- Houses the stop button on top of a robot that must still pass a 150 mm port.
- Heights from a flat seat 50 mm above the robot's long axis. The seat is 28.6 mm long and runs from 21.7 to about 39 mm to one side of that axis.
- Nothing may lie more than 73.5 mm from the long axis, the button included.
- Switch: M6 bush for a thin panel, body 8 x 8 x 8 mm behind it, nut 10 mm across flats, button 5.5 mm above the panel.
- One 2 mm cable arrives at the end of the seat, 39.7 mm to the same side of the long axis and 4.5 mm up. Its wires join the switch at the side of the body.
- The seat has a pilot for one 2.9 mm tapping screw, 6.3 mm from the cable's end and 5.3 mm from the inner edge.
- Pressed by a gloved thumb. Ten a year.

Ten small covers a year are a job for the site's filament printer, in ABS, printed upside down on the lid so that the visible face comes out flat.

Height is the tight dimension. An 8 mm switch body under a 2 mm lid needs 10 mm, so the box is 10.5 mm high, 28 mm long and 22 mm wide. Its outer top corner would then lie 74.8 mm from the robot's axis, outside the limit. A 2.5 mm bevel along that edge brings it to 73.4 mm. The button sits 29.5 mm off the axis, well in from that edge, which keeps its top at 73.2 mm.

The underside is open, and the robot's seat closes it but for a slit about 2 mm wide along the outer wall, which overhangs the seat. One screw goes down through a 9 mm pillar with its head sunk inside; the other walls stand on the seat and take the thumb's push. The cable enters by a 2.8 mm hole in the end wall.

The model, in build123d:

```python
"""Switch box. x runs along the robot's long axis and z counts up from it: the seat is at z = 50, on the -y side, and the cable comes from -x."""

from build123d import *

BOX_X0, BOX_X1, BOX_Y0, BOX_Y1, BOX_Z0, BOX_Z1, BOX_WALL = 89, 117, -44, -22, 50, 60.5, 2  # box and button stay within 73.5 of the robot's long axis
BOX_CORNER = 3
SWITCH_AT, BOX_SCREW_AT, BOX_WIRE_AT = (109, -29.5), (95, -27), (-39.7, 54.5)
BOX_SLOT_AT, BOX_SLOT_L, BOX_SLOT_W = (101.5, -23.8), 5, 1.2
CUT = Mode.SUBTRACT


def facing(at, way, across=None):
    """A place at that point with its z along way."""
    return Plane(origin=at, z_dir=way, x_dir=across).location


def block(x0, x1, y0, y1, z0, z1):
    """The box between these faces."""
    (x0, x1), (y0, y1), (z0, z1) = sorted((x0, x1)), sorted((y0, y1)), sorted((z0, z1))
    return Solid.make_box(x1 - x0, y1 - y0, z1 - z0, Plane((x0, y0, z0)))


def rod(place, d, z0, z1):
    """A round bar along the z of a place."""
    return Solid.make_cylinder(d / 2, abs(z1 - z0), Plane(place * Pos(0, 0, min(z0, z1))))


def outline(points, plane=Plane.XZ):
    """The face inside these corners, which count in the plane's own x and y."""
    return plane * Face(Wire.make_polygon([(*p, 0) for p in points]))


with BuildPart() as box:
    add(block(BOX_X0, BOX_X1, BOX_Y0, BOX_Y1, BOX_Z0, BOX_Z1))
    fillet(box.edges().filter_by(Axis.Z), BOX_CORNER)
    extrude(outline([(BOX_Y0, BOX_Z1 - 2.5), (BOX_Y0 + 2.5, BOX_Z1), (BOX_Y0, BOX_Z1)], Plane.YZ), amount=BOX_X1, both=True, mode=CUT)
    add(block(BOX_X0 + BOX_WALL, BOX_X1 - BOX_WALL, BOX_Y0 + BOX_WALL + 1, BOX_Y1 - BOX_WALL, BOX_Z0, BOX_Z1 - BOX_WALL), mode=CUT)
    screw = Pos(*BOX_SCREW_AT)
    add(rod(screw, 9, BOX_Z0, BOX_Z1))
    add([rod(screw, 3.1, BOX_Z0, BOX_Z1), rod(screw, 6, BOX_Z0 + 3, BOX_Z1), rod(Pos(*SWITCH_AT), 6.2, BOX_Z0, BOX_Z1)], mode=CUT)
    add(rod(facing((BOX_X0, *BOX_WIRE_AT), (1, 0, 0)), 2.8, 0, BOX_WALL), mode=CUT)
    with BuildSketch(Plane.XY.offset(BOX_Z1)):
        with Locations(BOX_SLOT_AT):
            SlotOverall(BOX_SLOT_L, BOX_SLOT_W)
    extrude(amount=-BOX_WALL / 2, mode=CUT)

result = box.part
```
